Link between a robot's shoulder and elbow, 700 mm between axes. Measure outward from the robot's centre plane.

Shoulder gearbox output: 174 mm across, sixteen M10 on a 132 mm circle, face at 66; its fixed 200 mm case ends at 52. The robot's frame round that case stands still too, with its face at 45, out to 147 mm from the axis. Elbow gearbox output: 118 mm, ten M10 on 92, face at 98; its 133 mm case ends at 80. Sheet covers close the link's outer side over both sets of bolts: 184 mm across at the shoulder, seated at 98, and 148 mm at the elbow, seated at 134, each on six M5 on a circle 14 mm smaller than the cover.

Peak torque is 2,500 N·m at the shoulder and 1,000 at the elbow. The elbow's gear case swings past, reaching 73 mm outward up to 215 mm from its axis. Rubber stops meet the link's edges 126 and 175 mm from the shoulder axis, about 100 off its centre line, and 112 mm from the elbow axis, about 76 off.

Three cables of up to 12 mm need shelter, clipped 110 and 590 mm up; a 16 mm conduit is clipped outside at 262 and 560. Washdown. 1,500 a year.

Cables that need shelter and a link that must be stiff both call for a closed box, so this is a hollow sand casting in ductile iron with 8 mm walls. The waist is 142 mm wide. There 2,500 N·m gives about 25 MPa, so stiffness rules, and iron beats aluminium.

Two windows in the outer face, 60 × 88 and 44 × 110 mm, let the cables in and out. They lie near the neutral line, where they cost little. The inner face falls back from 50 to 79 mm toward the top, which lets the gear case swing by.

Each hub has a 16 mm web that is bolted to its gearbox and centred in a machined seat. The recess round it clears the fixed case. Both hubs are machined in one set-up from each side, which keeps the axes parallel. Three bosses and a milled flat, with M6 threads, carry the clips.

CAD program (CadQuery, mm):

```python
"""Lower arm. x = 0 is the robot's centre plane, and outward is -x; y runs to the rear, and z up from the shoulder axis to the elbow."""

import math
import cadquery as cq


def left(x=0, y=0, z=0):
    return cq.Plane((x, y, z), (0, 1, 0), (1, 0, 0))


def right(x=0, y=0, z=0):
    return cq.Plane((x, y, z), (0, 1, 0), (-1, 0, 0))


COARSE = {5: 0.8, 6: 1}
CLEAR = {6: 6.6, 10: 11}
MILLED_PLAY = 0.1  # on seats too large for the boring head
ARM_LENGTH = 700
REDUCER_2 = dict(flange=(238, 18), nose=(200, 36), output=(174, 50), output_bolts=(66, 16, 10))
REDUCER_3 = dict(flange=(159, 14), nose=(133, 32), output=(118, 50), output_bolts=(46, 10, 10))

STOCK = 3  # on cast faces that are machined
REDUCER_2_SEAT = -16
ARM_PARTING, ARM_WALL, HUB_WEB = -90, 8, 16
ARM_ROWS = [(z, -half, half, outer, inner, 4.5, ARM_PARTING) for z, half, outer, inner in (
    (0, 100, -97, -56), (70, 106, -112, -53), (150, 98, -138, -52), (260, 83, -151, -50), (380, 73, -152, -61), (490, 71, -152, -76), (630, 77, -146, -77), (715, 70, -130, -79))]
ARM_ROOM_ROWS = [(*row[:6], (row[3] + row[4]) / 2) for row in [(115, -98, 98, -130, -52, 4.5), *ARM_ROWS[3:7]]]
SHOULDER_FACE, ELBOW_SIDE_FACE, SHOULDER_COVER_X, ELBOW_COVER_X = -48, -74, -98, -134
SHOULDER_HUB = [(0, -102), (112, -102, 30), (135, ARM_PARTING), (133, SHOULDER_FACE + STOCK), (0, SHOULDER_FACE + STOCK)]
ELBOW_HUB = [(0, -140), (90, -140, 12), (94, ARM_PARTING), (93, ELBOW_SIDE_FACE + STOCK), (0, ELBOW_SIDE_FACE + STOCK)]
REDUCER_3_SEAT = -48
SHOULDER_WEB, ELBOW_WEB = REDUCER_2_SEAT - REDUCER_2["output"][1], REDUCER_3_SEAT - REDUCER_3["output"][1]
SHOULDER_COVER_D, ELBOW_COVER_D = 184, 148
CORE_HOLE_D, CORE_HOLE = 44, left(ARM_PARTING, -26, 290)
CLIP_SEATS = [right(-154, -42, 262), right(-154, -36, 560)]
ARM_WINDOWS = [(right(-105, 0, 128), (60, 88, 16)), (right(-125, 14, 495), (44, 110, 18))]
TRUNK_CLIP_SEATS = [right(-102, -15, 110), right(-154, 38, 590)]
ARM_HUBS = [(0, SHOULDER_FACE, SHOULDER_WEB, SHOULDER_COVER_X, SHOULDER_COVER_D, REDUCER_2), (ARM_LENGTH, ELBOW_SIDE_FACE, ELBOW_WEB, ELBOW_COVER_X, ELBOW_COVER_D, REDUCER_3)]


def corner_runs(points):
    """Each corner of a closed outline as one point, or three for a radius."""
    runs = []
    for before, here, after in zip([points[-1], *points[:-1]], points, [*points[1:], points[0]]):
        corner = cq.Vector(*here[:2])
        if len(here) > 2:
            size = here[2]
            back, on = (cq.Vector(*before[:2]) - corner).normalized(), (cq.Vector(*after[:2]) - corner).normalized()
            half = math.radians(math.degrees(back.getAngle(on))) / 2
            leg = size / math.tan(half)
            run = [corner + back * leg, corner + (back + on).normalized() * (size / math.sin(half) - size), corner + on * leg]
        else:
            run = [corner]
        runs.append([(p.x, p.y) for p in run])
    return runs


def outline(points, plane="XY"):
    runs = corner_runs(points)
    profile = cq.Workplane(plane).moveTo(*runs[0][-1])
    for run in [*runs[1:], runs[0]]:
        profile = profile.lineTo(*run[0])
        if len(run) == 3:
            profile = profile.threePointArc(run[1], run[2])
    return profile.close()


def turned(profile, plane=cq.Plane.XY()):
    solid = outline(profile, "XZ").revolve(360, (0, 0, 0), (0, 1, 0)).solids().val()
    return solid.moved(plane.location)


def oblong(width, length, radius):
    return cq.Sketch().rect(width, length).vertices().fillet(radius)


def drafted(plane, width, length, radius, height, draft):
    """A block that rises from an oblong and narrows with draft."""
    lean = 2 * height * math.tan(math.radians(draft))
    top = oblong(width - lean, length - lean, radius).moved(cq.Location(cq.Vector(0, 0, height)))
    return cq.Workplane(plane).placeSketch(oblong(width, length, radius), top).loft(ruled=True)


def bore(at, d, depth, over=0):
    """A round cut, from `over` above its plane to `depth` under it."""
    return cq.Workplane(at).workplane(offset=over).circle(d / 2).extrude(-depth - over)


def drilled(at, d, depth, point=140):
    """Like holes, one under each point of the workplane."""
    tip = d / 2 / math.tan(math.radians(point / 2))
    tool = turned([(0, -depth - tip), (d / 2, -depth), (d / 2, 0.2), (0, 0.2)])
    return at.eachpoint(lambda spot: tool.moved(spot), True)


def tapped(at, d, length):
    """Holes with the core size below the thread."""
    core, depth = d - COARSE[d], length + 2.5 * COARSE[d]
    tip = core / 2 / math.tan(math.radians(70))
    tool = turned([(0, -depth - tip), (core / 2, -depth), (core / 2, -length), (d / 2, -length), (d / 2, 0.2), (0, 0.2)])
    return at.eachpoint(lambda spot: tool.moved(spot), True)


def section(x, y0, y1, z0, z1, n, mid, slope):
    """The outline across the arm at height x: y0 to y1 wide at mid, z0 to z1 deep. n: 2 an ellipse, 3 full, 6 nearly square. Both halves lean in from mid by slope, the draft."""
    y, half, edges = (y0 + y1) / 2, (y1 - y0) / 2, []
    for high in (z1 - mid, z0 - mid):
        lean = min(slope * abs(high), 0.6 * half)
        turns = [k * math.pi / 400 for k in range(401)]
        rise = [abs(math.sin(t)) ** (2 / n) if 0 < k < 400 else 0 for k, t in enumerate(turns)]
        fine = [cq.Vector(x, y + (half - lean * r) * math.copysign(abs(math.cos(t)) ** (2 / n), math.cos(t)), mid + high * r) for t, r in zip(turns, rise)]
        run = [0]
        for a, b in zip(fine, fine[1:]):
            run.append(run[-1] + (b - a).Length)
        points = [fine[0]]
        for k in range(1, 12):
            s = run[-1] * k / 12
            i = max(j for j, length in enumerate(run) if length <= s)
            points.append(fine[i] + (fine[i + 1] - fine[i]) * ((s - run[i]) / (run[i + 1] - run[i])))
        points.append(fine[-1])
        ways = [cq.Vector(0, -lean, way * high).normalized() * (run[-1] / 12) for way in (1, -1)]
        edges.append(cq.Edge.makeSpline(points, tangents=ways, parameters=list(range(13)), scale=False))
    return cq.Wire.assembleEdges(edges)


def rounded(s, depth):
    """Rows that close the end s over depth, flat with an edge of that radius."""
    x, y0, y1, z0, z1, n, mid = s
    out = []
    for f in (0.12, 0.2, 0.3, 0.4, 0.5, 0.6, 0.7, 0.8, 0.87, 0.93, 0.97, 0.99, 1):
        edge = abs(depth) * (1 - f)
        out.append((x + depth * (1 - math.sqrt(1 - f * f)), y0 + edge, y1 - edge, z0 + edge, z1 - edge, n, mid))
    return out


def even(rows):
    """Rows at even steps, on curves that pass through the given ones and never overshoot them: a loft through uneven sections bulges."""
    steps = [math.hypot(b[0] - a[0], max(abs(v - u) for u, v in zip(a[1:5], b[1:5]))) for a, b in zip(rows, rows[1:])]
    rates = [[(v - u) / h for u, v in zip(a, b)] for a, b, h in zip(rows, rows[1:], steps)]
    slopes = [rates[0], *([2 * p * q / (p + q) if p * q > 0 else 0 for p, q in zip(a, b)] for a, b in zip(rates, rates[1:])), rates[-1]]
    out, count = [], min(max(round(sum(steps) / 15), 20), 40)
    for i in range(count):
        s, k = i * sum(steps) / (count - 1), 0
        while k < len(steps) - 1 and s > steps[k]:
            s, k = s - steps[k], k + 1
        t, h = s / steps[k], steps[k]
        out.append([(1 + 2 * t) * (1 - t) ** 2 * a + t * (1 - t) ** 2 * h * p + t * t * (3 - 2 * t) * b + t * t * (t - 1) * h * q
                    for a, b, p, q in zip(rows[k], rows[k + 1], slopes[k], slopes[k + 1])])
    return out


def inside_rows(rows, wall, depth):
    """Rows of the room inside the wall, closed at both ends with an edge radius."""
    def slope(k, i):
        before, after = rows[max(k - 1, 0)], rows[min(k + 1, len(rows) - 1)]
        return (after[i] - before[i]) / (after[0] - before[0])

    room = [(r[0], *(r[i] + wall * math.hypot(1, slope(k, i)) * (1 if i % 2 else -1) for i in range(1, 5)), *r[5:]) for k, r in enumerate(rows)]
    first, last = (room[0][0] + wall, *room[0][1:]), (room[-1][0] - wall, *room[-1][1:])
    return [*rounded(first, depth - wall), *room[1:-1], *rounded(last, wall - depth)[::-1]]


def body(rows, draft=1.5):
    """A smooth solid up the arm through rows (x, y0, y1, z0, z1, n, mid)."""
    rows = even(rows)
    rows_up = cq.Plane((0, 0, 0), (0, 0, 1), (1, 0, 0)).location
    near = [(rows[max(k - 1, 0)], rows[min(k + 1, len(rows) - 1)]) for k in range(len(rows))]
    steep = [min(math.hypot(1, max(abs(b[1] - a[1]), abs(b[2] - a[2])) / (b[0] - a[0])), 4) for a, b in near]
    return cq.Solid.makeLoft([section(*r, math.tan(math.radians(draft)) * s).moved(rows_up) for r, s in zip(rows, steep)])


def lower_arm_skin():
    skin = (
        cq.Workplane(obj=body(ARM_ROWS))
        .union(turned(SHOULDER_HUB, left()))
        .union(turned(ELBOW_HUB, left(z=ARM_LENGTH)))
    )
    for plane in CLIP_SEATS + TRUNK_CLIP_SEATS[1:]:
        skin = skin.union(turned([(0, -20), (17, -20), (11, 2), (0, 2)], plane))
    for z, face, web, cover_x, cover_d, reducer in ARM_HUBS:
        r, floor = cover_d / 2, cover_x - web + HUB_WEB + STOCK
        skin = skin.cut(turned([(0, floor), (r - 19, floor, 3), (r - 18, 2), (r + 3, 2, 2), (r + 12, 50), (0, 50)], right(cover_x, 0, z)))
        r = reducer["output"][0] / 2 - STOCK
        skin = skin.cut(turned([(0, STOCK), (r - 1, STOCK, 3), (r, 32), (0, 32)], left(web, 0, z)))
    return skin


def machine_hub(part, z, face, web, cover_x, cover_d, reducer):
    inside, outside = left(face, 0, z), right(cover_x, 0, z)
    step = face - web - reducer["output"][1] + reducer["nose"][1] + 3
    r, depth, lead = (reducer["output"][0] + MILLED_PLAY) / 2, face - web - step, 1
    bolt_radius, bolts, _ = reducer["output_bolts"]
    web_inside, web_outside = left(web, 0, z), right(web - HUB_WEB, 0, z)
    return (
        part
        .cut(bore(inside, reducer["flange"][0] + 50, 0, STOCK + 1))
        .cut(bore(inside, reducer["nose"][0] + 6, step))
        .cut(turned([(0, -depth), (r, -depth), (r, -lead), (r + lead, 0), (0, 0)], left(face - step, 0, z)))
        .cut(bore(outside, cover_d + 2, 0, STOCK + 1))
        .cut(bore(outside, cover_d - 30, web - HUB_WEB - cover_x))
        .cut(tapped(cq.Workplane(outside).polarArray(cover_d / 2 - 7, 0, 360, 6), 5, 10))
        .cut(drilled(cq.Workplane(web_inside).polarArray(bolt_radius, 180 / bolts, 360, bolts), CLEAR[10], HUB_WEB + 1))
        .cut(drilled(cq.Workplane(web_inside).polarArray(28, 0, 360, 4), CLEAR[6], HUB_WEB))
        .cut(drilled(cq.Workplane(web_inside).polarArray(28, 0, 360, 4), 16, 4, point=118))
        .cut(drilled(cq.Workplane(web_outside).polarArray(28, 0, 360, 4), 16, 4, point=118))
    )


arm = (
    lower_arm_skin()
    .cut(body(inside_rows(ARM_ROOM_ROWS, ARM_WALL, 28)))
    .cut(turned([(0, -12), (CORE_HOLE_D / 2, -12), (CORE_HOLE_D / 2 + 0.5, 0), (CORE_HOLE_D / 2 - 2, 90), (0, 90)], CORE_HOLE))
)
for plane, size in ARM_WINDOWS:
    arm = arm.cut(drafted(plane, *size, 70, draft=1.5))

for hub in ARM_HUBS:
    arm = machine_hub(arm, *hub)

for plane in CLIP_SEATS + TRUNK_CLIP_SEATS[1:]:
    arm = arm.cut(bore(plane, 32, 0, 5))
arm = arm.cut(cq.Workplane(right(-102, 0, 110)).placeSketch(oblong(52, 22, 8)).extrude(STOCK + 1))
for plane in CLIP_SEATS + TRUNK_CLIP_SEATS:
    arm = arm.cut(tapped(cq.Workplane(plane), 6, 11))

result = arm
```
